Solvent vapour must condense on this vessel, which holds dry ice in acetone at -78 C and hangs inside a jacket under vacuum.

The datum is the joint plane on top of the jacket. There the jacket has a 132 mm flange with a 112 x 4 O-ring, and clamp jaws press both flanges together on 20 degree slopes. The jacket's bore is 103 mm at the top and 94 mm from about 57 mm down. Vapour enters from the side through a 48 mm bore centred 288 mm down. A 4 mm feed tube passes 16 mm beside the axis, 284 mm down. The condensate must fall into a 20 mm outlet on the axis.

A loose lid, 112 mm across with a 98.6 mm spigot, covers the top. It should hold 0.8 kg of dry ice in pieces, about 0.95 litre. Air presses from inside with 1 bar. Everything is washed by hand. Yearly number: 1,500.

Cold on one side and warm vapour on the other call for borosilicate glass. It is drawn down and flanged on the lathe, and only the flange's underside is ground, for the O-ring.

The body is 82 mm outside, which leaves 6 mm of vapour space in the 94 mm bore. Lower down it narrows to 66 mm and then to a 9 mm tip, to make room where the vapour comes in. The tip ends 276 mm down, above the feed tube and on the axis, so drops fall into the outlet. About 550 cm2 of surface faces the vapour.

Above the flange a 108 mm cup rises 45 mm. It takes the lid's spigot and brings the volume to about 1.15 litres.

The wall of the main body is 2.5 mm. Air inside stretches it with 0.1 x 40 / 2.5 = 1.6 MPa, which is low for glass. The flange is 6 mm thick at its rim, with its upper side sloped 20 degrees for the jaws.

The part in FreeCAD (millimetres):

```python
"""Cold finger. z points up, and the joint plane is at z = 729 (JOINT_Z)."""

import math
import FreeCAD as App
import Part
from FreeCAD import Vector

JOINT_Z = 729
RIM_R = 66
RIM_T = 6
RIM_ANGLE = 20
FINGER_TOP = 774


def corners(points):
    """(r, z), (r, z, radius) for a rounded corner: as a chain of (end, arc's middle or None)."""
    chain = []
    for k, p in enumerate(points):
        here = Vector(p[0], 0, p[1])
        if len(p) == 3:
            a, b = [(Vector(q[0], 0, q[1]) - here).normalize() for q in (points[k - 1], points[(k + 1) % len(points)])]
            half = a.getAngle(b) / 2
            reach = p[2] / math.tan(half)
            middle = here + (a + b).normalize() * (p[2] / math.sin(half) - p[2])
            chain += [(here + a * reach, None), (here + b * reach, middle)]
        else:
            chain.append((here, None))
    return chain


def half_section(points):
    """Half a section, (radius, z), ready to revolve."""
    chain = corners(points)
    edges = []
    for (a, _), (b, mid) in zip(chain[-1:] + chain, chain):
        curve = Part.LineSegment(a, b) if mid is None else Part.Arc(a, mid, b)
        edges.append(curve.toShape())
    return Part.Face(Part.Wire(edges))


def revolved(profile):
    """The solid inside a profile that starts on the axis."""
    face = half_section([*profile, (0, profile[-1][1])])
    return face.revolve(Vector(0, 0, 0), Vector(0, 0, 1), 360)


def rim_back(r):
    """A point on the sloping back of the flange."""
    return r, JOINT_Z + RIM_T + (RIM_R - r) * math.tan(math.radians(RIM_ANGLE))


def finger():
    under = JOINT_Z + 0.1
    outside = [(0, 453), (4.5, 453, 4), (32, 550, 40), (33, 596, 15), (41, 612, 15), (41, under, 4), (RIM_R, under, 1), (*rim_back(RIM_R), 1), (*rim_back(54), 3), (54, FINGER_TOP, 1), (49, FINGER_TOP)]
    room = [(0, 456), (2.7, 456, 2), (29.5, 550.4, 40), (30.5, 596.6, 15), (38.5, 612.6, 15), (38.5, JOINT_Z + 4, 6), (50.5, JOINT_Z + 5, 5), (50.5, FINGER_TOP + 1)]
    return revolved(outside).cut(revolved(room))


result = finger()
Part.show(result)
```
